- Upper half of the centre node of a suction-cup frame. It joins four tubes to the quick-change collar and passes the vacuum up.
- Datum: where the tube axes cross, z = 0, z up.
- Tubes: 15 mm, along ±x and ±y, ends 8 mm from the centre. Each has a pocket in its crown, 7 × 2.4 × 1.0 mm, 13.2 mm out.
- Silicone insert round the tube ends, to be squeezed by up to 0.3 mm: a barrel 26.6 mm across at z = 0 and 19.3 at z = 11.3, cut flat 10.8 mm out at each tube, with a central hole of 12.6 mm.
- Collar: face at z = 19.5, below it a pilot 22.3 mm across and 3 long. An O-ring 23 × 1.5 seals the joint.
- Four M2.5 screws run from a matching lower half up into the collar, on a 15.5 mm radius at 45°.
- Load: 50 N down on each tube, up to 79 N on one, 70 mm from the centre.
- Wiped with disinfectant. 1,500 a year.

Here a vacuum joint and a structural joint share one small piece, and disinfectant rules out plastics that craze. PPSU is tough and withstands it, and moulding forms all the seats at once.

The tube seats are half-rounds from 10.5 to 16 mm out. A wedge lug 0.9 mm high in each fills the tube's pocket and holds it against pull and twist. The lugs and seats share up to 79 × 56.8 = 4.5 N·m from a tube.

A boss, 13.2 mm across at its root, reaches down into the insert's 12.6 mm hole, so the silicone grips it and seals. Through it runs a 10 mm port.

Above, a neck rises to the collar with a 22.4 mm socket for its pilot. The O-ring lies in a step 1.1 mm deep, which squeezes its 1.5 mm cord by 27%. Ribs on the neck surround the four screw holes. The screws thread into the metal collar, so the plastic is only clamped.

The part in FreeCAD (millimetres):

```python
"""Base node top."""

import math
import FreeCAD as App
import Part
from FreeCAD import Vector

COLLAR_Z = 52.5
TUBE_Z = 33
DRAFT = 1  # degrees, on moulded faces
PLAY = 0.05  # on the radius, between the collar's pilot and its socket
GROOVE_W = 2
DIAGONALS = (45, 135, 225, 315)
COLLAR_PILOT_D = 22.4
COLLAR_PILOT_H = 3
COLLAR_SEAL_DEEP = 1.1
ARMS = (0, 90, 180, 270)
NODE_W, NODE_CORNER_R, NODE_EDGE_R, NODE_GAP, NODE_FACE, LAND_R = 30.8, 4, 1.2, 0.4, 16, 10.2
DOME_R = 32
DOME_H = 15.5
NODE_SCREW_R = 15.5
NODE_CLEAR = 2.8
NODE_SCREWS = [(NODE_SCREW_R * math.cos(math.radians(a)), NODE_SCREW_R * math.sin(math.radians(a))) for a in DIAGONALS]
BARREL_R = 13
BARREL_END_R = 9.5
BARREL_H = 11
PORT_BOSS_D = 13.2
PORT_BOSS_Z = 8
BARREL_FLAT = 10.5  # the insert is flat at each opening, and the shells' seats reach in to there
LUG_X = 13.2
LUG_L = 2.4
LUG_W = 7
LUG_H = 0.9
LUG_DRAFT = 10
BASE_PORT_D = 10
BASE_FLOOR = 13.5
BASE_NECK_R, BASE_RIB_R, BASE_RIB_BLEND, BASE_NECK_Z = 14.9, 2.7, 2, 8
TUBE_D = 15
ORIGIN, UP = Vector(0, 0, 0), Vector(0, 0, 1)


def land(r, z0, z1, c0=0.0, c1=0.0):
    """One diameter from z0 to z1, with a chamfer at either end; in a bore the chamfers are negative."""
    return [*([(r - c0, z0)] if c0 else []), (r, z0 + abs(c0)), (r, z1 - abs(c1)), *([(r - c1, z1)] if c1 else [])]


BASE_H = COLLAR_Z - TUBE_Z
BASE_IN = [(BASE_PORT_D / 2, PORT_BOSS_Z), (BASE_PORT_D / 2 + 0.1, BASE_FLOOR), (COLLAR_PILOT_D / 2 - 0.4, BASE_FLOOR), (COLLAR_PILOT_D / 2, BASE_H - COLLAR_PILOT_H - 0.3),
           (COLLAR_PILOT_D / 2, BASE_H - COLLAR_SEAL_DEEP), *land(COLLAR_PILOT_D / 2 + GROOVE_W - PLAY, BASE_H - COLLAR_SEAL_DEEP, BASE_H)]


def polar(r, angle, z=0.0):
    return Vector(r * math.cos(math.radians(angle)), r * math.sin(math.radians(angle)), z)


def arc(centre, r, a0, a1):
    """A level arc from one angle to the other."""
    return Part.Arc(*[centre + polar(r, a) for a in (a0, (a0 + a1) / 2, a1)]).toShape()


def rectangle(length, width, z):
    x, y = length / 2, width / 2
    return Part.makePolygon([Vector(-x, -y, z), Vector(x, -y, z), Vector(x, y, z), Vector(-x, y, z), Vector(-x, -y, z)])


def drafted_block(length, width, z, height, draft=DRAFT):
    """A block that starts at z with the full size and narrows over its height, up or down."""
    less = 2 * abs(height) * math.tan(math.radians(draft))
    return Part.makeLoft([rectangle(length, width, z), rectangle(length - less, width - less, z + height)], True, True)


def lying_cylinder(r, length, turn=0):
    """A cylinder centred on the origin, along x or turned from there about z."""
    cylinder = Part.makeCylinder(r, length, Vector(0, 0, -length / 2))
    cylinder.rotate(ORIGIN, Vector(0, 1, 0), 90)
    cylinder.rotate(ORIGIN, UP, turn)
    return cylinder


def revolved(outside):
    """The solid between a half section's outside and the z axis."""
    points = [*outside, (0, outside[-1][1]), (0, outside[0][1]), outside[0]]
    return Part.Face(Part.makePolygon([Vector(x, 0, z) for x, z in points])).revolve(ORIGIN, UP, 360)


def drafted(d, height):
    """The diameter that a drafted pin or boss still has after that height."""
    return d - 2 * height * math.tan(math.radians(DRAFT))


def node_outline(z, less=0.0):
    """The node's rounded square, drawn in by that much."""
    r = NODE_CORNER_R - less
    centres = [polar((NODE_W / 2 - NODE_CORNER_R) * math.sqrt(2), a, z) for a in DIAGONALS]
    edges = []
    for i, a in enumerate(DIAGONALS):
        edges.append(arc(centres[i], r, a - 45, a + 45))
        side = polar(r, a + 45)
        edges.append(Part.LineSegment(centres[i] + side, centres[(i + 1) % 4] + side).toShape())
    return Part.Wire(edges)


def node_body():
    """Half a node, solid: a domed square with a round land on each face."""
    height = DOME_H + 1
    body = Part.makeLoft([node_outline(NODE_GAP / 2),
                          node_outline(NODE_GAP / 2 + height, height * math.tan(math.radians(DRAFT)))], True, True)
    # the sphere's poles lie level, clear of the dome
    sphere = Part.makeSphere(DOME_R)
    sphere.rotate(ORIGIN, Vector(0, 1, 0), 90)
    sphere.translate(Vector(0, 0, DOME_H - DOME_R))
    body = body.common(sphere).Solids[0]
    dome = max([f for f in body.Faces if isinstance(f.Surface, Part.Sphere)], key=lambda f: f.Area)
    body = body.makeFillet(NODE_EDGE_R, dome.OuterWire.Edges)
    block = drafted_block(2 * NODE_FACE, 2 * NODE_FACE, NODE_GAP / 2, DOME_H)
    for turn in (90, 0):
        body = body.fuse(lying_cylinder(LAND_R, 3 * NODE_FACE, turn).common(block))
    return body.removeSplitter()


def barrel():
    r, h = BARREL_END_R, BARREL_H
    section = Part.Face(Part.Wire([
        Part.Arc(Vector(r, 0, -h), Vector(BARREL_R, 0, 0), Vector(r, 0, h)).toShape(),
        Part.LineSegment(Vector(r, 0, h), Vector(0, 0, h)).toShape(),
        Part.LineSegment(Vector(0, 0, h), Vector(0, 0, -h)).toShape(),
        Part.LineSegment(Vector(0, 0, -h), Vector(r, 0, -h)).toShape(),
    ]))
    section.rotate(ORIGIN, UP, 45)
    upper = drafted_block(2 * BARREL_FLAT, 2 * BARREL_FLAT, 0, BARREL_H + 1)
    lower = drafted_block(2 * BARREL_FLAT, 2 * BARREL_FLAT, 0, -BARREL_H - 1)
    return section.revolve(ORIGIN, UP, 360).common(upper.fuse(lower))


def lug(high):
    """A wedge across the crown of a tube that lies along x; it reaches so far under the tube's surface."""
    over = 0.5
    grow = 2 * over * math.tan(math.radians(LUG_DRAFT))
    wedge = drafted_block(LUG_L + grow, LUG_W + grow, TUBE_D / 2 + over, -4 * high, LUG_DRAFT)
    return wedge.cut(lying_cylinder(TUBE_D / 2 - high, 2 * LUG_L))


def node_room():
    """The room for the sealing insert, and the seats of the four tubes with their lugs."""
    room = barrel()
    for turn in (90, 0):
        room = room.fuse(lying_cylinder(TUBE_D / 2, 2 * NODE_FACE + 4, turn))
    room = room.removeSplitter()
    for a in ARMS:
        wedge = lug(LUG_H)
        wedge.translate(Vector(LUG_X, 0, 0))
        wedge.rotate(ORIGIN, UP, a)
        room = room.cut(wedge)
    return room


def port_boss(z=PORT_BOSS_Z):
    """Reaches into the insert, which seals round it."""
    r = drafted(PORT_BOSS_D, BARREL_H - z) / 2
    return revolved([(r - 0.4, z), (r, z + 0.6), (PORT_BOSS_D / 2, BARREL_H + 0.5)])


def neck_outline(z, grow=0.0):
    """The round neck with a rib at each screw, blended in, and grown by that much."""
    reach = BASE_NECK_R + BASE_RIB_BLEND  # from the axis to the centre of a blend
    apart = BASE_RIB_R + BASE_RIB_BLEND  # from the screw to the centre of a blend
    # the direction of a blend's centre off the rib's diagonal, seen from the axis and from the screw
    side = math.acos((reach ** 2 + NODE_SCREW_R ** 2 - apart ** 2) / (2 * reach * NODE_SCREW_R))
    lean = math.degrees(math.atan2(reach * math.sin(side), reach * math.cos(side) - NODE_SCREW_R))
    side = math.degrees(side)
    neck_r, rib_r, blend_r = BASE_NECK_R + grow, BASE_RIB_R + grow, BASE_RIB_BLEND - grow
    edges = []
    for a in DIAGONALS:
        edges += [
            arc(polar(reach, a - side, z), blend_r, a - side + 180, a - lean + 180),
            arc(polar(NODE_SCREW_R, a, z), rib_r, a - lean, a + lean),
            arc(polar(reach, a + side, z), blend_r, a + lean + 180, a + side + 180),
            arc(Vector(0, 0, z), neck_r, a + side, a + 90 - side),
        ]
    return Part.Wire(edges)


neck = Part.makeLoft([neck_outline(BASE_NECK_Z, (BASE_H - BASE_NECK_Z) * math.tan(math.radians(DRAFT))),
                      neck_outline(BASE_H)], True, True)
shell = node_body().fuse(neck).removeSplitter()
shell = shell.cut(node_room())
shell = shell.fuse(port_boss()).removeSplitter()
shell = shell.cut(revolved(BASE_IN))
for x, y in NODE_SCREWS:
    shell = shell.cut(Part.makeCone(NODE_CLEAR / 2 + 0.18, NODE_CLEAR / 2, BASE_H, Vector(x, y, 0)))

result = shell.removeSplitter()
Part.show(result)
```
